- Job: hold a fixed post in the middle of a moving lift. When the lift sinks, the post stops three pins, and these keep the wafer up for the loading fork.
- All heights are above the carriage that carries the lift.
- Ends: two upright plates, 12 thick, inner faces 126 apart. Each has a slot open at the top, with a flat seat 10 wide at 82.5 and an M3 thread in the middle of its thickness.
- Post: a 5 mm dowel, 45 long, upright at mid-span, its top at 127.5.
- Room: the lift passes round the bridge through a slot 10 wide. At the top of its stroke the slot's floor is at 81; at the bottom its roof is at 90. Nothing may touch.
- Load: wafer and pins weigh under 1 N; allow 20 N for a hand pressing on the pins.
- 60 a year.

The lift leaves a window only 9 high, from 81 to 90, and 10 wide. A bar 8 wide and 6 high keeps 1.5 free above and below and 1 at each side. It is 150 long, flush with the outer faces of both plates.

So slim a bar over a 126 mm gap should be steel, and I mill it from C45 flat bar. A hand pressing with 20 N gives 20 x 126 / 4 = 630 N mm. The weakest place is the post's hole, where 3 mm of the width remains: 3 x 6² / 6 = 18 mm³, so 35 MPa. The bar sags by about 0.03 mm, far less than the 1.5 below it. In aluminium it would sag three times as much.

The post is pressed into a hole 0.02 smaller than itself, right through the 6 mm, so no screw head or nut takes up the clearance below. At each end a 3.4 hole takes the M3 screw.

The part in CadQuery (millimetres):

```python
"""Pin bridge. z = 0 is its underside, 82.5 above the carriage."""

import cadquery as cq

CLEAR = {3: 3.4}
PRESS = 0.02  # what a hole is smaller than the pin pressed into it
GUIDES = {12: {"high": 13}}  # as MGN12H
LIFT_BLOCK = (90, 100, 65)
SIDE_PLATE_T = 12
SIDE_PLATE_Y = LIFT_BLOCK[1] / 2 + GUIDES[12]["high"] + SIDE_PLATE_T / 2
SIDE_PLATES = [(0, -SIDE_PLATE_Y), (0, SIDE_PLATE_Y)]
BRIDGE = (8, 6)

bridge = (
    cq.Workplane("XY")
    .box(BRIDGE[0], 2 * SIDE_PLATE_Y + SIDE_PLATE_T, BRIDGE[1], centered=(True, True, False))
    .faces(">Z")
    .workplane(origin=(0, 0, 0))
    .hole(5 - PRESS)
    .pushPoints(SIDE_PLATES)
    .hole(CLEAR[3])
)

result = bridge
```
